- Top plate over the computer of a small walking robot; instruments of up to 0.3 kg stand on it. Design for 2 g.
- Datum: x forward from the body's centre, y to the left.
- It lies on a shell whose flat top runs from x = 38 to 99 and is 82 mm wide, its front corners cut from (89, ±41) to (99, ±31). It shouldn't overhang.
- M3 threads in the shell: (44, ±26), (88, ±35).
- Two USB plugs, each 8 (x) by 16 mm (y), go down through it at (59.5, -5) and (68, -5).
- A 5 mm cable and a pair of thin wires rise at (89, 14), through a rubber grommet made for a 26 x 12 mm slot.
- Cables lie against its edges. Five a year.

The payload at 2 g is 6 N, over a span of up to 70 mm between screws. Where the plug opening and the grommet's slot overlap, 34 mm of plate remains. In 1.5 mm aluminium that gives 6 x 70 / 4 = 105 N mm over 13 mm3, or 8 MPa, and a sag of about 0.06 mm. The same plate in printed plastic at 2 GPa would sag 35 times as much, about 2 mm.

So the deck is 5052-H32 sheet, laser-cut. Everything on it is a flat outline, and no bend is needed. It is tumbled afterwards, because cables rest on the edges, and its corners are rounded to 1.5 mm.

One opening of 18 x 17.5 mm takes both plugs with 0.75 mm to spare on each side; two separate holes would leave a web of under 0.5 mm. The grommet's slot lies crosswise. Four 3.4 mm holes clear the screws.

CAD program (FreeCAD, mm):

```python
"""Deck."""

import FreeCAD as App
import Part
from FreeCAD import Vector

M3_CLEAR = 3.4
DECK_T = 1.5
DECK_HALF = 41
DECK_BACK = 38
DECK_END = 99
DECK_PLAN = [(DECK_BACK, DECK_HALF), (89, DECK_HALF), (DECK_END, 31)]
DECK_SCREWS = [(44, -26), (44, 26), (88, -35), (88, 35)]
DECK_SLOT = (89, 14)
DECK_SLOT_SIZE = (26, 12)
USB_X, USB_Y, USB_PLUG = (59.5, 68), -5, (8, 16, 9)  # twin USB-A socket and its angled plugs


def both_sides(half):
    """A whole outline from its half on +y."""
    return [(x, -y) for x, y in half] + half[::-1]


def round_corners(plate, radius):
    """Fillet the upright edges of a plate."""
    return plate.makeFillet(radius, [e for e in plate.Edges if e.BoundBox.ZLength > DECK_T / 2])


points = [Vector(x, y, 0) for x, y in both_sides(DECK_PLAN)]
outline = Part.Face(Part.makePolygon(points + points[:1]))
deck = round_corners(outline.extrude(Vector(0, 0, DECK_T)), 1.5)

screws = [Part.makeCylinder(M3_CLEAR / 2, DECK_T, Vector(x, y, 0)) for x, y in DECK_SCREWS]

usb_w, usb_h = 2 * USB_PLUG[0] + 2, USB_PLUG[1] + 1.5
usb_corner = Vector(sum(USB_X) / 2 - usb_w / 2, USB_Y - usb_h / 2, 0)
usb = round_corners(Part.makeBox(usb_w, usb_h, DECK_T, usb_corner), 1)

# slot along y
x, y = DECK_SLOT
r = DECK_SLOT_SIZE[1] / 2
h = DECK_SLOT_SIZE[0] / 2 - r
a, b = Vector(x + r, y - h, 0), Vector(x + r, y + h, 0)
c, d = Vector(x - r, y + h, 0), Vector(x - r, y - h, 0)
slot_wire = Part.Wire([
    Part.LineSegment(a, b).toShape(),
    Part.Arc(b, Vector(x, y + h + r, 0), c).toShape(),
    Part.LineSegment(c, d).toShape(),
    Part.Arc(d, Vector(x, y - h - r, 0), a).toShape(),
])
slot = Part.Face(slot_wire).extrude(Vector(0, 0, DECK_T))

result = deck.cut(screws + [usb, slot])
Part.show(result)
```
